A robot's hollow base is open underneath for wiring. This part closes it, keeps out dust and splashes, and carries the protective earth terminal.

Requirements:
- It fits a round recess, 120.6 mm across and 2.5 mm deep, in the underside of the base.
- Four M3 threads in the recess's floor lie on a 110 mm circle, at 22.5° from X and every 90° on.
- An O-ring, 100 mm inside with a 2 mm cord, lies in a rebate 1.5 mm deep round the opening.
- The base stands flat on a table, so nothing may project below it.
- The earth wire ends in an M3 ring. It comes from a socket in the base's wall on the Y side, with 110 mm of free lead.
- The cover bears no load but the squeeze of the O-ring.
- 4,000 a year.

With no load but a seal to squeeze, a flat disc is enough. It is laser-cut from 2 mm 5052-H32 sheet, which needs no tool and doesn't rust.

At 120 mm across it has 0.3 mm of play all round in the recess. Its 2 mm leave 0.5 mm to the table, so the base stands on its own foot and not on the cover. The disc closes the rebate and squeezes the 2 mm cord to 1.5 mm.

All five holes are countersunk from below, so that the M3 heads end 0.1 mm under the surface. The sink is 1.55 mm deep and still leaves a short straight edge in the sheet. Four holes meet the base's threads. The fifth takes the earth screw, 25 mm from the middle toward the socket, inside the O-ring and within reach of the lead.

The model, in CadQuery:

```python
"""Base cover."""

from math import cos, radians, sin
import cadquery as cq

CLEAR = {2: 2.4, 2.5: 2.9, 3: 3.4, 4: 4.5, 5: 5.5, 6: 6.6}
SUNK_HEAD = {3: (5.5, 1.65)}  # ISO 14581: across, high
SUNK_BELOW = 0.1
COVER = (60, 2, 55)  # radius, thick, screw radius
EARTH_AT = (0, 25)  # on the cover


def polar(radius, angle):
    return (radius * cos(radians(angle)), radius * sin(radians(angle)))


def circle_of(count, radius, start=0.5):
    return [polar(radius, (k + start) * 360 / count) for k in range(count)]


def sunk_mouth(d):
    return d + 2 * (SUNK_HEAD[d][1] + SUNK_BELOW)


def cover_points():
    return circle_of(4, COVER[2], 0.25)


cover = (
    cq.Workplane("XY")
    .circle(COVER[0])
    .extrude(COVER[1])
    # The screws enter from below; YX faces down and swaps x and y
    .copyWorkplane(cq.Workplane("YX"))
    .pushPoints([(y, x) for x, y in [*cover_points(), EARTH_AT]])
    .cskHole(CLEAR[3], sunk_mouth(3), 90)
)

result = cover
```
